Low under a welding table, this member ties the two middle legs together and carries a long brace that crosses it at the same height. From its own centre, the legs' inner faces are at ±425.4 mm, and a 10 mm end plate fills the gap at each end. The long brace is a 63.5 mm square tube, 2,050 mm long, whose axis crosses this one's at a right angle; it can be cut away from below to suit. One upright M10 bolt holds the crossing, tightened to 40 N·m through a sleeve of 17.2 mm outside diameter. Someone will step there, so 1,000 N straight down must leave no bend, with a factor near two. It is a painted part for indoor use, 200 a year.

Both tubes must lose height where they cross, and the question is how to share the loss. This one is short and supports the other, so it keeps more.

It is the same 63.5 mm square tube with a 2.1 mm wall in S235, sawn to 830.9 mm. The notch from above is only 20 mm deep and leaves a channel 43.5 mm high. As a simply supported beam, this yields at about 2.15 kN (4 × 235 × 1,905/831), twice the step load. Equal notches would leave 31.75 mm and yield at about 1.2 kN.

The notch is 65 mm wide, 1.5 mm more than the crossing tube, for its tolerance and paint. A 17.5 mm hole in the remaining lower wall takes the sleeve, since the thin wall can't bear the bolt's clamp of about 20 kN.

CAD program (CadQuery, mm):

```python
"""Middle stretcher."""

import cadquery as cq

IN = 25.4
WIDTH = 48 * IN
PLATE = 10  # top, aprons, ribs, mounting and end plates: levelled coil plate within 0.3, the stock nearest 3/8 in
BAY = 12 * IN  # rib pitch
TUBE, WALL, TUBE_R = 2.5 * IN, 2.1, 3  # square tube
SLEEVE_HOLE = 17.5
LAP_W = TUBE + 1.5  # notches of the lapped crossing, with room for the tube's tolerance and coat
LAP_DEPTH = 20  # the short middle stretcher carries the crossing, so it has the shallower notch
LEG_Y = (WIDTH - BAY) / 2
CROSS_L = 2 * (LEG_Y - PLATE) - TUBE
LAP_Z = TUBE / 2 - LAP_DEPTH  # where the two notches' floors meet, above the stretchers' axes


def square_bar(size, radius, length):
    return cq.Workplane("XY").box(length, size, size).edges("|X").fillet(radius)


def square_tube(length):
    bore = square_bar(TUBE - 2 * WALL, TUBE_R - WALL, length)
    return square_bar(TUBE, TUBE_R, length).cut(bore)


notch = (
    cq.Workplane("XY")
    .box(LAP_W, TUBE, TUBE, centered=(True, True, False))
    .translate((0, 0, LAP_Z))
)

result = square_tube(CROSS_L).cut(notch).pushPoints([(0, 0)]).hole(SLEEVE_HOLE)
```
